- Crossbeam of a conveyor's support, between two legs.
- The legs are 65 mm square steel tubes with inner faces 420 mm apart. The beam's top is level with their tops, 590 mm above the floor.
- A flat saddle under the conveyor rests on the beam, centred 335 mm from one leg's inner face and 85 mm from the other's. It is 184 mm long in the beam's direction, so it reaches 7 mm over the nearer leg.
- M8 bolts pass the beam on both sides, 39 mm from its centre line, down to a clamp plate. They are 80 mm long, and 14 mm of that is taken by saddle and plate.
- Load: up to 700 N at the saddle, with some vibration.
- The finished stand is coated; wet floor. 40 a year.

The bolts leave 70 mm between them and 66 mm of height, so a 65 mm square tube fits with 2.5 mm at each side. It also matches the legs, which gives flush corners to weld. The weld across the top at the nearer leg lies under the saddle and is ground flush, so that the saddle lies flat. It is sawn to 420 mm from S235 tube with a 3 mm wall.

Between leg centres the span is 485 mm, and the load sits 117.5 mm from the nearer one. The moment is 700 x 0.3675 x 0.1175 / 0.485 = 62 N m. The section modulus is about 14,000 mm³, so the stress is near 4.5 MPa. A smaller tube would carry it, but would not meet the legs flush.

Welding closes both ends. A 6 mm hole at the middle of the underside lets hot air out, during welding and again while the coat is baked. The beam is welded in with this hole facing down, so that water drains out and does not run in.

The model, in FreeCAD:

```python
"""Stand beam. z runs along it from leg to leg; its underside, with the vent, faces -y."""

import FreeCAD as App
import Part
from FreeCAD import Vector

FRONT = Vector(0, -1, 0)
TUBE, TUBE_R = 65, 6
TUBE_WALL, VENT_D = 3, 6
STAND_X = ((-367.5, 117.5), (-110, 200))


def holes(shape, mouths, way, d, depth):
    """way points out of the face."""
    return shape.cut([Part.makeCylinder(d / 2, depth, p, -way) for p in mouths])


def rounded_bar(w, h, r, length):
    bar = Part.makeBox(w, h, length, Vector(-w / 2, -h / 2, 0))
    corners = [e for e in bar.Edges if e.BoundBox.ZLength > length / 2]
    return bar.makeFillet(r, corners)


def box_tube(w, h, length):
    outer = rounded_bar(w, h, TUBE_R, length)
    inner = rounded_bar(w - 2 * TUBE_WALL, h - 2 * TUBE_WALL, TUBE_R - TUBE_WALL, length)
    return outer.cut(inner)


def rail(length):
    tube = box_tube(TUBE, TUBE, length)
    return holes(tube, [Vector(0, -TUBE / 2, length / 2)], FRONT, VENT_D, TUBE_WALL)


STAND_BEAMS = [near - far - TUBE for far, near in STAND_X]


def make_stand_beam():
    return rail(STAND_BEAMS[0])


result = make_stand_beam()
Part.show(result)
```
